In a radiation calibration bench, an instrument deck stands on an upright clear plastic tube, and this part joins the two. Detectors are held above the deck, 217 mm to each side of the tube's axis, so the part should scatter little radiation. Take the tube's axis as datum.

The tube's end is turned to 207.9 mm outside over a length of 6 mm and is 200 mm inside. It will be cemented in. Two notches in its end, 5.1 mm wide and 4 mm deep, lie on the 45 degree diagonal. The deck is an aluminium plate, 540 x 300 mm, with M6 threads at (±140, ±75) mm. Two 5 mm dowels, 101 mm from the axis on the same diagonal, stick out 18 mm below the deck and must reach 3 mm into the notches. Deck and load weigh 400 N and may sit off centre. The deck must come off again. Six a year.

Low scatter and a cemented joint to plastic both point to acrylic. I rout it from 20 mm cast plate, 476 x 240 mm, which reaches under most of the deck.

From below, a seat 208 mm in diameter and 5 mm deep takes the tube with 0.1 mm of play for the cement. A 190 mm hole through the middle removes material between the detectors, though the plate's ends still lie under them, and leaves a ledge 9 mm wide for the tube's end. Those ends aren't needed: the screws sit 140 mm out, and the aluminium deck bears its own overhang. So the plate, drawn 476 mm long, must be cut to 310 mm, which ends it 62 mm short of the detectors' places. Above the seat 15 mm remains, so the 18 mm dowels reach 3 mm into the notches. Cast plate sold as 20 mm can be over 2 mm thicker or thinner, which would leave the dowels short or stand them on the notches' floor. So I pick a plate that measures 19 to 21 mm and set the seat's depth from the top face, to leave the 15 mm. The dowels' holes are 5.1 mm. The dowels fix the angle between deck and tube without relying on cement.

The deck is screwed from below through four 6.6 mm holes, so it can be removed. If the whole 400 N bears on one pair of screws, 68 mm from the tube's wall, the moment is 27 N m. Across the 116 mm left beside the opening that is about 4 MPa, low enough for acrylic.

The model, in build123d:

```python
"""Riser plate."""

import math
from build123d import *

TUBE_SEAT = 5
TUBE_SEAT_D = 208
RISER_DOWEL_PCD = 202
RISER_DOWEL_ANGLE = 45
RISER_DOWEL_HOLE = 5.1
RISER_PLATE, RISER_HOLE = (476, 240, 20), 190
DECK_SCREWS = [(u, v) for u in (-140, 140) for v in (-75, 75)]
CLEAR = {3: 3.4, 4: 4.5, 5: 5.5, 6: 6.6, 8: 9, 10: 11, 12: 13.5}
LEAD_IN = 0.5
X, Y, Z = Vector(1, 0, 0), Vector(0, 1, 0), Vector(0, 0, 1)
UNDER = (Align.CENTER, Align.CENTER, Align.MAX)


def at(point, way=Z, along=None):
    """A place whose z points along way and whose x points along the other direction."""
    return Location(Plane(origin=point, z_dir=way, x_dir=along if along is not None else Y if abs(Vector(way).X) > 0.9 else X))


def level(points, z):
    return [(x, y, z) for x, y in points]


def circle_of(pcd, angles=(45, 135, 225, 315)):
    return [(pcd / 2 * math.cos(math.radians(a)), pcd / 2 * math.sin(math.radians(a))) for a in angles]


def holes(d, depth, points, way=Z):
    """Round holes in a face that looks along way."""
    with Locations(*[at(p, way) for p in points]):
        Cylinder(d / 2, depth, align=UNDER, mode=Mode.SUBTRACT)


def seats(d, depth, points, way=Z):
    """Fitting bores with a lead-in."""
    holes(d, depth, points, way)
    with Locations(*[at(p, way) for p in points]):
        Cone(d / 2, d / 2 + LEAD_IN, LEAD_IN, align=UNDER, mode=Mode.SUBTRACT)


def slab(length, width, thick, r, centre=(0, 0, 0), mode=Mode.ADD):
    with BuildSketch(Plane(origin=centre), mode=Mode.PRIVATE) as sketch:
        RectangleRounded(length, width, r)
    extrude(sketch.sketch, amount=thick, mode=mode)


def riser_dowels(z):
    return level(circle_of(RISER_DOWEL_PCD, (RISER_DOWEL_ANGLE, RISER_DOWEL_ANGLE + 180)), z)


t = RISER_PLATE[2]
with BuildPart() as plate:
    slab(*RISER_PLATE, 10)
    holes(RISER_HOLE, t, [(0, 0, t)])
    seats(TUBE_SEAT_D, TUBE_SEAT, [(0, 0, 0)], -Z)
    holes(CLEAR[6], t, level(DECK_SCREWS, t))
    holes(RISER_DOWEL_HOLE, t, riser_dowels(t))

result = plate.part
```
